- Covers the back of an adult prosthetic hand and the circuit board beneath.
- Datum: the middle of the knuckle line. x runs to the wrist, y to the palm, z to the thumb.
- Chassis plate: back face at y = −4. Four M2 screws come through it from the palm side at (x, z) = (16, 0), (16, −20.1), (81, 13) and (81, −13), and end at y = −8.5.
- Board: x = 25 to 75.5, z = ±20 with its plugs, reaching y = −10.7.
- Four finger joints at z = ±10.35 and ±31, splayed by 1° and 3°: balls of 8.5 mm radius, 14.6 mm wide, each with a 3.8 mm tongue of 9.5 mm radius. Beside each ball turn the finger's two ears, of 4.5 mm radius, out to 10 mm from the ball's middle. Behind each ball runs a neck of the same width and 8.4 mm radius, as far as x = 7. From there a tail 12 mm wide lies on the back of the chassis plate as far as x = 23.8; its screw heads reach y = −8.6.
- Wrist ball: 45 mm across, centred at (103, 8.5, 0); it is screwed to the hand, and the forearm tilts on it by up to 25°. Its neck and flange, 39.6 mm across, reach forward to x = 85.5.
- The palm cover meets this one at y = 11.
- Hand at most 100 mm wide. Knocks, sweat, light rain. Opened for repairs.
- 100 a year.

This is the face of the hand, curved both ways, and at 100 a year a mould for it wouldn't pay. It is powder-printed PA12, painted.

The wall is 1.6 mm. It thins to 1.1 mm where the hollows of the front edge run out behind the rim, and to 0.9 mm at the rear edge, where the room for the wrist ball cuts into it. The outside reaches y = −14.6, so the board's tallest sockets have 2.3 mm above them in the middle and less toward the sides. At its widest the shell is 90 mm.

Four bosses, 7 mm across, stand on the back of the chassis plate. Each takes a threaded insert 4 mm long, melted in, because the cover is opened for repairs and threads in nylon would wear out. A narrower hole behind the insert leaves room for the screw's end.

The front edge is the one that gets knocked, so it is a solid rim 4 mm deep, rounded by 0.8 mm, with three hollows between the knuckles. The hollows are cut before the rounding, which so follows the edge through them; cut after it, each would leave about 10 mm of the edge sharp. The rim is cut 0.2 to 0.4 mm clear of the joint balls, their necks and tongues, and the fingers' ears. The rear edge follows the wrist ball with a gap of 0.3 mm.

The part in build123d (millimetres):

```python
"""Back shell."""

import math
from collections import namedtuple
from functools import cache
from build123d import *

PLAY = 0.3  # round the finger joints and the wrist ball
FAR = 60  # a cut that runs right through
CLEAR = {2: 2.2, 2.5: 2.7, 3: 3.2}  # clearance holes, ISO 273 fine
Lever = namedtuple("Lever", "hub eye tang rib pin side")
CRANK = Lever(2.7, 2.4, (-0.6, 5.6, 19), 3.4, (15.5, 3.4), 1)
Joint = namedtuple("Joint", "ball flat ear pin tongue slot anchor lug lug_w lever wedges")
KNUCKLE = Joint(8.5, 7.2, 4.5, 3, 9.5, 13, (5.2, -35), (7.5, 40), 6.6, CRANK, (0, 0, 0))
TONGUE_W = 3.8
TONGUE_END = -1.2
CUTTER_R = 1.6
Finger = namedtuple("Finger", "z fan flex first middle tip radii pins")
FULL, SLIM = (10, 9.5, 8.6), (9.6, 8.9, 8.1)
FINGERS = {
    "index": Finger(31, 3, 57, 44, 24, 21, FULL, (19, 18, 16)),
    "middle": Finger(10.35, 1, 65, 47, 27, 21, FULL, (19, 18, 16)),
    "ring": Finger(-10.35, -1, 55, 44, 24, 21, FULL, (19, 18, 16)),
    "little": Finger(-31, -3, 61, 31, 20, 16, SLIM, (19, 17, 16)),
}
PLATE_Y, PLATE_T = -1, 3  # the chassis plate's palm side
SHELL_ROWS = [
    (1, 43.2, -12.6, 17.5, 2, 4.5, 4, 0),
    (13, 44.8, -13.6, 19, 4, 3.8, 3.8, 1),
    (25, 45, -14.3, 20.5, 5.5, 3.2, 3.5, 6.5),
    (37, 43.7, -14.6, 23.5, 6.5, 2.85, 3.2, 12),
    (49, 41.6, -14.6, 26, 7, 2.65, 3.1, 10.6),
    (61, 38.6, -14.6, 28, 7.5, 2.55, 3.1, 8.9),
    (73, 34.4, -14.6, 29.5, 8, 2.4, 3.2, 7.8),
    (85, 29, -14.5, 30.5, 8.5, 2.25, 2.6, 4),
    (96, 22.6, -14.1, 31.1, 8.5, 2, 2, 0),
]
MOUND_Z, MOUND_W = 23, 19
WALL, RIM_L = 1.6, 4
SEAM_Y, PALM_FRONT, CHEEK_Y = 11, 10.7, 4
EDGE_BLEND = 0.8  # along the back's edge at the knuckles
SCOOP_Z, SCOOP_R, SCOOP_DEPTH, SCOOP_LEAN = (-20.7, 0, 20.7), 14, 1.8, 24  # hollows of the back's edge between the knuckles
SHELL_SCREWS = [(16, 0), (16, -20.1), (81, 13), (81, -13)]
SHELL_SCREW = 2
SHELL_SCREW_L = 25
SHELL_SCREW_Y = 16.5
BOSS_D = 7
INSERT_L = 4
WRIST_X = 103
WRIST_Y = 8.5
BALL_R = 22.5
NECK_R = 19.8
NECK_X = -16
FLANGE_T = 1.5


def polar(radius, angle):
    return Vector(radius * math.cos(math.radians(angle)), radius * math.sin(math.radians(angle)))


LOW = (Align.CENTER, Align.CENTER, Align.MIN)


def block(x, y, z, mode=Mode.ADD):
    """A box between two x, two y and two z."""
    with Locations((min(x), min(y), min(z))):
        Box(abs(x[1] - x[0]), abs(y[1] - y[0]), abs(z[1] - z[0]), align=Align.MIN, mode=mode)


def rod(axis, at, d, span, mode=Mode.ADD):
    """A cylinder along "x", "y" or "z" between two values; at gives the other two coordinates."""
    k = "xyz".index(axis)
    origin = [*at[:k], min(span), *at[k:2]]
    with Locations(Plane(origin, z_dir=[float(axis == name) for name in "xyz"])):
        Cylinder(d / 2, abs(span[1] - span[0]), align=LOW, mode=mode)


def drill(axis, at, d, span=(-FAR, FAR)):
    rod(axis, at, d, span, Mode.SUBTRACT)


def polygon(points, mode=Mode.ADD):
    """A polygon through points in either sense."""
    points = [Vector(p) for p in points]
    area = sum(a.X * b.Y - a.Y * b.X for a, b in zip(points, points[1:] + points[:1]))
    Polygon(*(points if area > 0 else points[::-1]), align=None, mode=mode)


def layer(sketch, span, mode=Mode.ADD, both_sides=False):
    """Extrudes a sketch between two z, and with both_sides between their negatives too."""
    for low, high in (span, (-span[1], -span[0]))[: 1 + both_sides]:
        extrude(sketch.moved(Pos(0, 0, low)), high - low, dir=(0, 0, 1), mode=mode)


def closed_curve(points):
    """A face inside a smooth closed curve, as a section for a loft."""
    return Face(Wire([Edge.make_spline([Vector(p) for p in points], periodic=True, parameters=list(range(len(points) + 1)))]))


def shell_row(k, wall):
    """A row of the outside, or of the room behind a wall."""
    before, row, after = (SHELL_ROWS[min(max(i, 0), len(SHELL_ROWS) - 1)] for i in (k - 1, k, k + 1))
    inset = [wall * math.hypot(1, (after[i] - before[i]) / (after[0] - before[0])) for i in (1, 2, 3)]
    x = row[0] + (0.5 if wall and row is after else 0)
    return (x, row[1] - inset[0], row[2] + inset[1], row[3] - inset[2], *row[4:])


def shell_point(row, angle):
    x, half, back, palm, mid, full_back, full_palm, mound = row
    way = polar(1, angle)
    full = full_palm if way.Y > 0 else full_back
    way /= (abs(way.X) ** full + abs(way.Y) ** full) ** (1 / full)
    z = half * way.X
    height = palm - mid + mound * math.exp(-(((z - MOUND_Z) / MOUND_W) ** 2)) if way.Y > 0 else mid - back
    return x, mid + height * way.Y, z


@cache
def shell_body(wall=0.0):
    with BuildPart() as body:
        loft([closed_curve([shell_point(shell_row(k, wall), 125 + 9 * i) for i in range(40)]) for k in range(len(SHELL_ROWS))])
    return body.part


def finger_root(finger):
    """A finger's knuckle in the hand."""
    return Pos(0, 0, finger.z) * Rot(0, finger.fan + 180, 0)


def cut_wrist_seat():
    with Locations((WRIST_X, WRIST_Y, 0)):
        Sphere(BALL_R + PLAY, rotation=(0, 90, 0), mode=Mode.SUBTRACT)
    drill("x", (WRIST_Y, 0), 2 * (NECK_R + PLAY), (WRIST_X + NECK_X - FLANGE_T - PLAY, WRIST_X))


@cache
def make_back_shell():
    front, plate_back = SHELL_ROWS[0][0], PLATE_Y - PLATE_T
    with BuildPart() as room:
        add(shell_body(WALL))
        block((-FAR, front + RIM_L), (-FAR, plate_back), (-FAR, FAR), Mode.SUBTRACT)
        for at in SHELL_SCREWS:
            drill("y", at, BOSS_D, (-FAR, plate_back))
    with BuildPart() as shell:
        add(shell_body())
        block((-FAR, 2 * WRIST_X), (SEAM_Y, FAR), (-FAR, FAR), Mode.SUBTRACT)
        for z in SCOOP_Z:
            crown = min((shell_point(SHELL_ROWS[0], angle) for angle in range(180, 360)), key=lambda p: abs(p[2] - z))[1]
            with Locations(Pos(front, round(crown, 1) + SCOOP_DEPTH, z) * Rot(0, 0, -SCOOP_LEAN) * Pos(0, -SCOOP_R, 0)):
                Cylinder(SCOOP_R, 4 * RIM_L, rotation=(0, 90, 0), mode=Mode.SUBTRACT)
        # The front face's edges, with those in the hollows, but without the straight one at the seam
        fillet(shell.faces().sort_by(Axis.X)[0].edges().sort_by(Axis.Y)[:-1], EDGE_BLEND)
        add(room.part, mode=Mode.SUBTRACT)
        with BuildSketch() as cheek:
            polygon([(-1, CHEEK_Y - 2), (PALM_FRONT, SEAM_Y), (PALM_FRONT, FAR), (-1, FAR)])
        layer(cheek.sketch, (-FAR, FAR), Mode.SUBTRACT)
        with BuildPart(mode=Mode.PRIVATE) as knuckle_room:
            rod("x", (0, 0), 2 * (KNUCKLE.ball + PLAY), (-front - RIM_L - 2, 1))
            Box(FAR, FAR, 2 * (KNUCKLE.flat + PLAY), mode=Mode.INTERSECT)
            block((TONGUE_END - CUTTER_R, 1), (-KNUCKLE.tongue - PLAY, 0), (-TONGUE_W / 2 - PLAY, TONGUE_W / 2 + PLAY))
            rod("z", (0, 0), 2 * (KNUCKLE.ear + PLAY), (-FULL[0] - PLAY, FULL[0] + PLAY))
        with Locations(*[finger_root(finger) for finger in FINGERS.values()]):
            add(knuckle_room.part, mode=Mode.SUBTRACT)
        cut_wrist_seat()
        for at in SHELL_SCREWS:
            drill("y", at, SHELL_SCREW + 1, (plate_back - INSERT_L, 0))
            drill("y", at, CLEAR[SHELL_SCREW], (SHELL_SCREW_Y - SHELL_SCREW_L - 1, 0))
    return shell.part


result = make_back_shell()
```
